This is the lower front half of a parcel drone's body. It keeps rain and airflow off the frame, and carries no flight loads. Forty a year.

Datum: ground under the aircraft's centre; x right, y aft, z up, in mm.

- Meets the tail at y 125 and the upper shell at z 425; forward of y −100 that seam falls, to z 385 at y −162.
- Two arms, 32 in diameter in 38 mm foam rings, leave at z 425, 30° forward of sideways from x 0, y 0.
- Hangs from a beam (underside z 234, y −205, M3 threads at x ±32) and two rails (underside z 229, y −52 and 72, M3 at x ±22 and ±36).
- Box guides bear on it from below at z 219, under the rails; at x ±62 they rise through it to the rails, 28 wide and 8 thick.
- Hooks 6 thick swing through the belly at y −61 and 81, out to x ±84.
- Legs 25 × 4 leave sideways at y −205, z 232, bolted from below at x ±46 and ±62.
- A battery 132 wide enters through the nose above z 313. A separate door lies over this opening, with tabs that drop behind its sill at y −218.
- A name plate 130 × 28, 1 thick, is glued to the nose below the door, its middle at y −233, z 284.
- Three 12 mm push buttons sit on the right flank at y 20, 47 and 74, z 348.
- Service opening below the release, at least 90 × 80.
- 0 to 40 °C; airflow 15 m/s.

The body curves both ways and has many openings, and forty a year would not repay a mould. I sinter it in PA12, standing on end, and paint it with the glue lap masked.

The wall is 1.5 mm, enough for air and handling. A 7 mm lap slips inside the tail for bonding, and a lip of the same height stands inside the upper shell, both with 0.3 mm clearance.

Between beam and rear rail the nylon grows about 0.4 mm more than the metal over 20 K, and prints scatter too. The beam's screw holes are therefore slots, 4 × 8 mm along y, in bosses with a 3 mm floor under the screw head. Under the rails, 3.5 mm pads and short pillars carry the guides' clamping straight to the metal.

The hook slots are 9 mm wide and reach x ±85. The buttons get a flat pad 5 mm thick, since the flank is curved. The service opening is 96 × 84 mm, with four insert bosses round it for a cover.

CAD program (build123d, mm):

```python
"""Lower shell."""

import functools
import math
from bisect import bisect
from itertools import accumulate
from build123d import *

SIDES = (1, -1)
INSERT_HOLE = 4
ARM_Z, REACH = 425, 722
ARMS = {"left": 210, "right": 330, "rear": 90}
ARM_D = 32
SEAL_D = 38
TAIL_PLAY, TAIL_FLEX = 1, 6  # room beside the rear arm where it leaves the pod, and above and below for its bending
CLAMP_RADII = (44, 98)
POD_ROWS = [
    (-247, 244, 262, 72, 77, 78, 77, 72, 5, 5),
    (-228, 226, 293, 76, 90, 91, 90, 76, 14, 28),
    (-198, 220, 342, 83, 102, 104, 103, 82, 22, 48),
    (-168, 220, 391, 90, 110, 113, 110, 91, 24, 48),
    (-152, 220, 414, 94, 114, 117, 113, 96, 24, 46),
    (-125, 220, 432, 99, 120, 123, 118, 101, 24, 38),
    (-70, 220, 454, 107, 130, 133, 126, 106, 25, 32),
    (10, 220, 473, 112, 136, 140, 133, 111, 26, 30),
    (100, 220, 480, 108, 133, 138, 131, 109, 28, 30),
    (225, 255, 474, 82, 106, 113, 105, 79, 28, 32),
    (340, 331, 463, 46, 66, 71, 66, 44, 22, 24),
    (420, 382, 457, 22, 36, 39, 36, 22, 15, 14),
    (497, 398, 453, 18, 27, 29, 27, 18, 10, 10)]
NOSE_Y, NOSE_Z, NOSE_SLOPE = -247, 262, 58.5
WALL, LAP_GAP, LAP = 1.5, 0.3, 7
JOINT_Y = 125  # each shell is two bonded prints
BROW_Y, BROW_Z, SEAM_KNEE_Y, LIP_Y = -162, 385, -100, (-40, 340)  # the seam between the shells
DOORWAY_W, SILL_Y = 157, -218
PLATE_UP, PLATE_W, PLATE_H, PLATE_SINK = 26, 130, 28, 0.5  # the blank name plate
COVER_Y = 12
COVER_SCREWS = (112, 60)
COVER_OPENING = (96, 84)
BOSS_D = 11
BOSS_BORE = 8.2
BOSS_FLOOR = 3
SHELL_HOLE, SHELL_SLOT = 4, 4  # screw holes are wide, and drawn out lengthwise for the prints' scatter and their growth with heat
LEG_NOTCH = 21  # how far the front legs' openings rise above them
MIDDLE_Y = 10
LEGS = {"front": (MIDDLE_Y - 215, 232), "rear": (MIDDLE_Y + 215, 280)}  # y, and the height of the leg's level upper end, at the middle of its thickness
LEG_W = 25
LEG_T = 4
LEG_BOLTS_X = (46, 62)
PRINT_PLAY = 0.4
BEAM_SHELL_X = 32
SWITCH_D, PANEL_X, PANEL_Y, PANEL_Z, PANEL_T, PANEL_PITCH = 12, 139, 47, 348, 5, 27  # three buttons on the right flank, midway between two rotors
SHAFT_X = 62
RAIL_OFFSET = 62
RAIL_T = 6
RAIL_Z = (229, 270)
RAIL_Y = (MIDDLE_Y - RAIL_OFFSET, MIDDLE_Y + RAIL_OFFSET)
BUSH_FLANGE_T = 3
HOOK_T = 6
HOOK_TOE = 4
HOOK_RAMP = 18
HOOK_ROOM = SHAFT_X + HOOK_TOE + HOOK_RAMP + 1  # belly and guides are put on past the toes
HOOK_OFFSET = RAIL_OFFSET + RAIL_T / 2 + BUSH_FLANGE_T + 0.2 + HOOK_T / 2
GUIDE_Z = 219
GUIDE_T = 8
GUIDE_SCREW_X = (22, 36)
GUIDE_BRIDGE = 14


def rod(d, start, end):
    way = Vector(end) - Vector(start)
    return Solid.make_cylinder(d / 2, way.length, Plane(start, z_dir=way))


def upright(d, x, y, z0, z1):
    return rod(d, (x, y, z0), (x, y, z1))


def oblong(d, x, y, z0, z1):
    """An upright that is drawn out along y."""
    with BuildPart() as post:
        with BuildSketch(Plane((x, y, z0))):
            SlotCenterToCenter(SHELL_SLOT, d, rotation=90)
        extrude(amount=z1 - z0)
    return post.solid()


def brick(x=(-200, 200), y=(-300, 550), z=(150, 550)):
    (x0, x1), (y0, y1), (z0, z1) = sorted(x), sorted(y), sorted(z)
    return Solid.make_box(x1 - x0, y1 - y0, z1 - z0, Plane((x0, y0, z0)))


def outline(points, radius=0):
    """A polygon's face, looking up, with rounded corners."""
    turn = sum(a[0] * b[1] - a[1] * b[0] for a, b in zip(points, points[1:] + points[:1]))
    face = Face(Wire.make_polygon(points if turn > 0 else points[::-1]))
    return face.fillet_2d(radius, face.vertices()) if radius else face


def mirrored(half):
    return half + [(-x, y) for x, y in half[::-1]]


@functools.cache
def pod_stations(count=36):
    """Rows at even steps, on curves that pass through POD_ROWS and never overshoot them."""
    rows = POD_ROWS
    steps = [math.dist(a[:3], b[:3]) for a, b in zip(rows, rows[1:])]
    run = [0, *accumulate(steps)]
    rates = [[(v - u) / h for u, v in zip(a, b)] for a, b, h in zip(rows, rows[1:], steps)]
    slopes = [rates[0], *([2 * p * q / (p + q) if p * q > 0 else 0 for p, q in zip(a, b)] for a, b in zip(rates, rates[1:])), rates[-1]]
    stations = []
    for i in range(count):
        s = i * run[-1] / (count - 1)
        k = min(bisect(run, s), len(steps)) - 1
        t, h = (s - run[k]) / steps[k], steps[k]
        stations.append([(1 + 2 * t) * (1 - t) ** 2 * a + t * (1 - t) ** 2 * h * p + t * t * (3 - 2 * t) * b + t * t * (t - 1) * h * q
                         for a, b, p, q in zip(rows[k], rows[k + 1], slopes[k], slopes[k + 1])])
    return stations


def pod_corners(row):
    y, belly, roof, at_belly, at_chine, at_waist, at_shoulder, at_roof, rise, drop = row
    half = [(at_belly, belly), (at_chine, belly + rise), (at_waist, (belly + rise + roof - drop) / 2), (at_shoulder, roof - drop), (at_roof, roof)]
    return [Vector(x, y, z) for x, z in mirrored(half)]


@functools.cache
def pod(inset=0.0, blend=16):
    """The pod as one solid, inset from its skin: flat roof and belly, blended chamfers, full flanks."""
    rings = [pod_corners(row) for row in pod_stations()]
    sections = []
    for k, ring in enumerate(rings):
        drift = [(b - a) / (b.Y - a.Y) for a, b in zip(rings[max(k - 1, 0)], rings[min(k + 1, len(rings) - 1)])]
        ring = [p + d * inset * ((k == 0) - (k == len(rings) - 1)) for p, d in zip(ring, drift)]
        ways = [(b - a).normalized() for a, b in zip(ring, ring[1:] + ring[:1])]
        corners, poles = [], []
        for i, p in enumerate(ring):
            n0, n1 = (Vector(-w.Z, 0, w.X) for w in (ways[i - 1], ways[i]))
            d0, d1 = (inset * math.hypot(1, n.dot(drift[i])) for n in (n0, n1))
            c, waist = n0.dot(n1), i % 5 == 2
            corners.append(p + ((n0 * d0 + n1 * d1) / 2 if waist else (n0 * (d0 - c * d1) + n1 * (d1 - c * d0)) / (1 - c * c)))
        for i, p in enumerate(corners):
            before, after = ((corners[j] - p) * min(0.42, blend / (ring[j] - ring[i]).length) for j in (i - 1, (i + 1) % len(ring)))
            poles += [p] if i % 5 == 2 else [p + before, p, p + after]
        keel = (corners[0] + corners[-1]) / 2
        spans = len(poles) - 1
        sections.append(Wire([Edge.make_bspline([keel, *poles, keel], [0] * 3 + list(range(spans + 1)) + [spans] * 3, 3)]))
    return Solid.make_loft(sections)


NOSE = Plane((0, NOSE_Y, NOSE_Z), x_dir=(1, 0, 0), z_dir=(0, -math.sin(math.radians(NOSE_SLOPE)), math.cos(math.radians(NOSE_SLOPE))))
ARM_PLACES = [Location((0, 0, ARM_Z), (0, 0, angle)) for angle in ARMS.values()]
BUTTONS = [(PANEL_X, PANEL_Y + k * PANEL_PITCH, PANEL_Z) for k in (-1, 0, 1)]  # load, arm, stop
COVER_SPOTS = [(s * COVER_SCREWS[0] / 2, COVER_Y + t * COVER_SCREWS[1] / 2) for s in SIDES for t in SIDES]
BELLY_Z = min(row[1] for row in POD_ROWS)


def above_seam():
    side_view = outline([(BROW_Y, BROW_Z), (SEAM_KNEE_Y, ARM_Z), (550, ARM_Z), (550, 550), (BROW_Y, 550)])
    return Solid.extrude(Plane.YZ.offset(-200) * side_view, (400, 0, 0))


def arm_holes():
    with BuildSketch(Plane.XZ.offset(-CLAMP_RADII[1])) as slot:
        with Locations((0, ARM_Z)):
            SlotOverall(ARM_D + 2 * TAIL_FLEX, ARM_D + 2 * TAIL_PLAY, rotation=90)
    front = [place * rod(SEAL_D - 1.5, (CLAMP_RADII[1], 0, 0), (REACH, 0, 0)) for place in ARM_PLACES[:2]]
    return front + [Solid.extrude(slot.sketch.face(), (0, REACH, 0))]


def skin(region, lap=None, root=None):
    """The pod's wall within a region, with a lap that grows from its root and slips inside the next piece."""
    piece = pod() & region
    if lap is None:
        return piece - pod(WALL)
    piece += pod(WALL + LAP_GAP) & lap
    return piece - (pod(WALL) - root) - pod(2 * WALL + LAP_GAP)


leg_y, leg_z = LEGS["front"]
beam_z = leg_z + LEG_T / 2
laps = brick(y=(LIP_Y[0], JOINT_Y - LAP - 2), z=(ARM_Z, ARM_Z + LAP)) + brick(y=(JOINT_Y, JOINT_Y + LAP), z=(150, ARM_Z - 1))
roots = brick(y=(JOINT_Y - LAP, 550)) + brick(y=(LIP_Y[0] - 1, 300), z=(ARM_Z - LAP, 550))
wall = skin(brick(y=(-300, JOINT_Y)) - above_seam(), laps, roots)
with BuildPart() as shell:
    add(wall)
    add(brick((-DOORWAY_W / 2, DOORWAY_W / 2), (SILL_Y, BROW_Y + 5), (280, 550)), mode=Mode.SUBTRACT)
    add(arm_holes()[:2], mode=Mode.SUBTRACT)
    with BuildSketch(NOSE.offset(-PLATE_SINK)):
        with Locations((0, PLATE_UP)):
            RectangleRounded(PLATE_W + 1, PLATE_H + 1, 3.5)
    extrude(amount=3, mode=Mode.SUBTRACT)
    # bosses under the leg beam and the release rails, seats for the box guides
    add([oblong(BOSS_D, s * BEAM_SHELL_X, leg_y, GUIDE_Z, beam_z) for s in SIDES])
    add([brick((s * 16, s * 44), (y - GUIDE_T / 2, y + GUIDE_T / 2), (GUIDE_Z, GUIDE_Z + 3.5)) for s in SIDES for y in RAIL_Y])
    add([upright(GUIDE_T - 1, s * x, y, GUIDE_Z + 3, RAIL_Z[0]) for s in SIDES for x in GUIDE_SCREW_X for y in RAIL_Y])
    add([upright(BOSS_D, x, y, BELLY_Z + WALL / 2, BELLY_Z + 6) for x, y in COVER_SPOTS])
    with BuildSketch(Plane.XY.offset(BELLY_Z)):
        with Locations((0, COVER_Y)):
            RectangleRounded(*COVER_OPENING, 8)
    extrude(amount=5, both=True, mode=Mode.SUBTRACT)
    with BuildSketch(Plane.YZ.offset(PANEL_X)):  # a flat seat for the buttons
        with Locations((PANEL_Y, PANEL_Z)):
            SlotCenterToCenter(2 * PANEL_PITCH, 2 * SWITCH_D)
    extrude(amount=-PANEL_T)
    add([rod(SWITCH_D + PRINT_PLAY, (x - 2 * PANEL_T, y, z), (x + 1, y, z)) for x, y, z in BUTTONS], mode=Mode.SUBTRACT)
    holes = [upright(SHELL_HOLE, s * x, y, 210, 240) for s in SIDES for x in GUIDE_SCREW_X for y in RAIL_Y]
    holes += [upright(INSERT_HOLE, x, y, 210, 230) for x, y in COVER_SPOTS]
    for s in SIDES:
        hook_y = MIDDLE_Y + s * HOOK_OFFSET
        holes += [brick((-HOOK_ROOM, HOOK_ROOM), (hook_y - 4.5, hook_y + 4.5), (210, 230))]
        holes += [brick((s * 82, s * 130), (leg_y - LEG_W / 2 - 1, leg_y + LEG_W / 2 + 1), (leg_z - 6, leg_z + LEG_NOTCH))]
        holes += [brick((s * SHAFT_X - GUIDE_BRIDGE - 1, s * SHAFT_X + GUIDE_BRIDGE + 1), (y - GUIDE_T / 2 - 1, y + GUIDE_T / 2 + 1), (210, 230)) for y in RAIL_Y]
        holes += [oblong(BOSS_BORE, s * BEAM_SHELL_X, leg_y, 210, beam_z - BOSS_FLOOR) + oblong(SHELL_HOLE, s * BEAM_SHELL_X, leg_y, 215, 240)]
        holes += [upright(10, s * x, leg_y, 210, 230) for x in LEG_BOLTS_X]
    add(holes, mode=Mode.SUBTRACT)

result = shell.part
```
